- **Job:** join a gearbox and a roller's bearing housing to the end of a fixed axle tube on a field robot.
- **Tube:** 152.4 outside, 144.4 inside. The part is welded to its end and isn't machined afterwards.
- **Gearbox:** slides in from the free side. Its body is 140 across and its pilot 149.96 across and 4 long. Its flange is 210 across, with eight 11 mm holes on a 186 circle, at 22.5° and every 45° from there.
- **Screws:** M10, put in from the tube side, through this part and the gearbox flange into the bearing housing. Their heads are 16 across.
- **Load:** 940 N m about the axis, and a bending moment of 1.9 kN m when a stone lies under the roller's end.
- **Surroundings:** wet soil.
- **Number:** 12 a year.

The ring must centre the gearbox although welding will shrink it. So the pilot bore is turned to 150.2, which leaves 0.24 mm over the gearbox's pilot. It is 5 deep for a pilot 4 long, so the gearbox seats on the face and not on the bottom of the step. Behind it the bore narrows to 142. That clears the 140 body, and the tube's whole end still butts on the ring's back face.

Hollow bar of S355 welds well to the tube and saves boring out a solid. It is turned to 210 across and 20 thick, and drilled with eight 11 mm holes.

The bending moment puts 4 × 1.9 kN m / (8 × 0.186 m) = 5.1 kN on the outermost screw. Over the 17 mm to the tube that bends the ring to only about 21 MPa. The thickness serves the face, which has to stay flat through welding. Between screw heads and tube, 9 mm remains for the weld.

The part in build123d (millimetres):

```python
"""Axle flange."""

import math
from build123d import *

def sin(degrees):
    return math.sin(math.radians(degrees))


def cos(degrees):
    return math.cos(math.radians(degrees))


def circle(diameter, count, start=0):
    return [(diameter / 2 * cos(start + 360 * i / count), diameter / 2 * sin(start + 360 * i / count)) for i in range(count)]


CLEAR = {3: 3.4, 5: 5.5, 6: 6.6, 8: 9, 10: 11, 12: 13.5, 16: 16.5}
FLANGE_D, FLANGE_T, FLANGE_SCREWS = 210, 20, 8
FLANGE_HOLES = circle(186, FLANGE_SCREWS, -67.5)
PILOT_D, PILOT_L = 150, 5
PILOT_BORE = PILOT_D + 0.2  # the flange shrinks when it is welded to its tube
REDUCER_D = 140


def outline(points):
    face = Face(Wire.make_polygon([Vector(p) for p in points]))
    return face if face.normal_at().Z > 0 else -face


def half_section(points):
    """Diameters and heights, as a face to revolve about z."""
    return Plane.XZ * outline([(d / 2, z) for d, z in points])


def holes(points, diameter, plane=Plane.XY, depth=None):
    """Drills the part being built: right through, or to a depth from the plane."""
    with Locations(*[plane * Pos(p) for p in points]):
        Hole(diameter / 2, depth)


AXLE_FLANGE_BORE = [(PILOT_BORE + 2, FLANGE_T), (PILOT_BORE, FLANGE_T - 1), (PILOT_BORE, FLANGE_T - PILOT_L), (REDUCER_D + 2, FLANGE_T - PILOT_L), (REDUCER_D + 2, 0)]
AXLE_FLANGE_SKIN = [(FLANGE_D - 2, 0), (FLANGE_D, 1), (FLANGE_D, FLANGE_T - 1), (FLANGE_D - 2, FLANGE_T)]

with BuildPart() as flange:
    revolve(half_section(AXLE_FLANGE_SKIN + AXLE_FLANGE_BORE))
    holes(FLANGE_HOLES, CLEAR[10])

result = flange.part
```
